A motor's 7 mm power lead leaves through a threaded neck, where a rubber ring seals it. This part presses the ring down. Datum: the top of the block from which the neck rises, z up along the lead.

- Neck: M11 x 1, 7.5 high, with a 0.7 chamfer at its top.
- Ring: 10 outside, 6.6 inside, 3.6 high when free; it sits on the neck's end and must not spread outward.
- A second lead's surface runs parallel, 9.2 from this axis.
- Tightened with a 14 mm spanner. The lead's pull is taken elsewhere.
- Up to 85 °C, indoors, some oil mist.
- Quantity: 20,000 a year.

The ring seals only if it is confined, so the thread's 10 mm core runs on as a plain chamber of the same width. A cap 1.2 thick, with a 7.4 hole for the lead, presses on the ring's end.

The nut is 10 high and 8.8 deep inside. On the 7 mm lead the ring's rubber fills the chamber at up to 3.6 x 56.4 / 51 = 4.0 high. The nut's lower edge then stops at most 7.5 + 4.0 - 8.8 = 2.7 above the block, with about four turns of thread engaged.

A 14 mm hexagon, 4.7 high, leaves 1.5 of wall outside the thread. Its corners, rounded at R2, reach 7.8 from the axis and pass the second lead with 1.4 to spare. Above it the nut is round.

PA6 is tough enough for this light clamping and resists oil. The nut is moulded over a plain core, which pulls straight out, and the thread is tapped afterwards. This avoids an unscrewing mould.

The part in OpenSCAD (millimetres):

```openscad
// Gland nut, drawn from its lower edge at z = 0, which stands up to 2.7 above the block when tightened.

$fn = 96;

GLAND_THREAD = 11;
GLAND_PITCH = 1;
GLAND_BORE = 7.4;
NUT_AF = 14;
NUT_HEX_H = 4.7;
NUT_H = 10;
NUT_CAP = 1.2;
NUT_THREAD = 7;
SEAL_D = GLAND_THREAD - GLAND_PITCH;
HEX_FILLET = 2;
HEX_DRAFT = 0.7;
TOP_FILLET = 1.8;
eps = 0.01;

// The hexagon with rounded corners; its walls lean in by the angle of draft.
module drafted_hexagon() {
    hull()
        for (a = [0:60:300])
            rotate([0, 0, a])
                translate([(NUT_AF / 2 - HEX_FILLET) / cos(30), 0, 0])
                    cylinder(h = NUT_HEX_H, r1 = HEX_FILLET,
                             r2 = HEX_FILLET - NUT_HEX_H * tan(HEX_DRAFT));
}

// The round top, revolved from its half section.
module collar() {
    r_low = NUT_AF / 2 - 0.1;
    r_high = NUT_AF / 2 - 0.2;
    lean = atan((r_low - r_high) / (NUT_H - NUT_HEX_H));
    fillet_z = NUT_H - TOP_FILLET;
    fillet_x = r_high + TOP_FILLET * tan(lean) - TOP_FILLET / cos(lean);
    steps = 24;

    rotate_extrude()
        polygon(concat(
            [[0, NUT_HEX_H - eps], [r_low, NUT_HEX_H - eps], [r_low, NUT_HEX_H]],
            [for (i = [0:steps])
                let (a = lean + (90 - lean) * i / steps)
                [fillet_x + TOP_FILLET * cos(a), fillet_z + TOP_FILLET * sin(a)]],
            [[0, NUT_H]]
        ));
}

difference() {
    union() {
        drafted_hexagon();
        collar();
    }
    translate([0, 0, -eps])
        cylinder(h = NUT_THREAD + eps, d = GLAND_THREAD);
    translate([0, 0, -eps])
        cylinder(h = NUT_H - NUT_CAP + eps, d = SEAL_D);
    translate([0, 0, -eps])
        cylinder(h = NUT_H + 2 * eps, d = GLAND_BORE);
}
```
